- The tip of a wire, pushed in along a spindle axis, meets this part; its place sets the strip length.
- Datum: the point where the tip lands; z toward the operator, y toward the post.
- Post: 7.97 mm across, parallel to the axis, at y 24. It has a flat 0.5 mm deep on its +x side.
- Travel: 18 mm by finger, then locked. At the rear end a disc's face lies at z −5; at the front end a collar on the post lies at z +5. Both should act as stops.
- At the front end a swinging arm comes to z +0.5 near the axis, and its finger passes the post at x −6.5.
- Along the whole travel the arm's flyweight lies beside the axis, from x −6 outward up to y 12, and slopes away beyond.
- A weight on the other side begins at x 9.5, up to y 18. Nothing may lie over 32 mm from the axis.
- Load: 5 N push, with the part spinning round a still wire at 1,350 rpm.
- The tip may give by 0.15 mm.
- 1,000 yearly.

A push at the axis acts 24 mm from the post, so the danger is that the stop cocks and moves. I give it a boss 10 mm long, which just fills the room between both end stops. With about 0.04 mm of play on the post, the tip gives 0.04 / 10 × 24 = 0.1 mm. A boss half as long would double that.

Beside the swinging arm there is no such room. The finger to the axis is therefore only 5 mm thick, 8 mm wide, and rounded round the spindle.

The part is C45, because copper strands rub on its face. It starts as a 10 mm laser blank; the finger is milled thin and the 8 mm bore reamed in the same holding, then it is nickel plated.

An M3 set screw enters from the +x side, in the middle of the boss, and presses on the post's flat, which also keeps the finger on the axis. The boss ends at x −6 and 8.5, and clears arm and weight by 0.5 and 1 mm. Its outer corners are rounded by 3 mm.

CAD program (CadQuery, mm):

```python
"""Length stop. Origin where the wire's tip meets it. The boss is long, so that it doesn't cock on the post."""

import cadquery as cq

EDGE = 0.5  # broken edges
HEAD_D = 62
HUB_DISC_X, HUB_DISC_T = 11, 10
GAP_X = HUB_DISC_X + HUB_DISC_T
POST_R = 24
SLIDE_POST = (0, POST_R)
POST_SEAT_D = 8
CARRIER_X, CARRIER_T = 44.5, 6
BLADE_SCREW_Z = CARRIER_T / 2
BLADE_X = CARRIER_X + BLADE_SCREW_Z  # the plane in which a blade cuts the wire's insulation
BLADE_TRAIL = 1.5  # the blade's edge starts its cut so far behind that plane
STRIP_MAX = 20
STOP_T = BLADE_X - BLADE_TRAIL - STRIP_MAX - GAP_X
STOP_FINGER_W, STOP_CORNER = 8, 3
STOP_BOSS_L, STOP_BOSS_H = 10, 12.5
STOP_BOSS_BACK, STOP_BOSS_OUT = 6, 8.5  # from the post toward the swinging arm's finger, and toward the set screw
STOP_SCREW_Z = STOP_BOSS_L / 2 - STOP_T

finger_x = STOP_FINGER_W / 2
boss_y0, boss_y1 = POST_R - STOP_BOSS_H / 2, POST_R + STOP_BOSS_H / 2

stop = (
    cq.Workplane("XY", origin=(0, 0, -STOP_T))
    .moveTo(-finger_x, 0)
    .threePointArc((0, -finger_x), (finger_x, 0))
    .lineTo(finger_x, boss_y0 - EDGE)
    .tangentArcPoint((EDGE, EDGE))
    .lineTo(STOP_BOSS_OUT - EDGE, boss_y0)
    .tangentArcPoint((EDGE, EDGE))
    .lineTo(STOP_BOSS_OUT, boss_y1 - STOP_CORNER)
    .tangentArcPoint((-STOP_CORNER, STOP_CORNER))
    .lineTo(-STOP_BOSS_BACK + STOP_CORNER, boss_y1)
    .tangentArcPoint((-STOP_CORNER, -STOP_CORNER))
    .lineTo(-STOP_BOSS_BACK, boss_y0 + EDGE)
    .tangentArcPoint((EDGE, -EDGE))
    .lineTo(-finger_x - EDGE, boss_y0)
    .tangentArcPoint((EDGE, -EDGE))
    .close()
    .extrude(STOP_BOSS_L)
)
stop = stop.cut(
    cq.Workplane("XY").box(HEAD_D, 2 * POST_R - STOP_BOSS_H, STOP_BOSS_L, centered=(True, True, False))
)
stop = (
    stop.faces(">Z")
    .workplane(origin=(*SLIDE_POST, 0))
    .cskHole(POST_SEAT_D, POST_SEAT_D + 2 * EDGE, 90)  # 8 H7
)
stop = stop.cut(
    cq.Workplane("YZ", origin=(*SLIDE_POST, STOP_SCREW_Z)).circle(3 / 2).extrude(STOP_BOSS_OUT)
)

result = stop
```
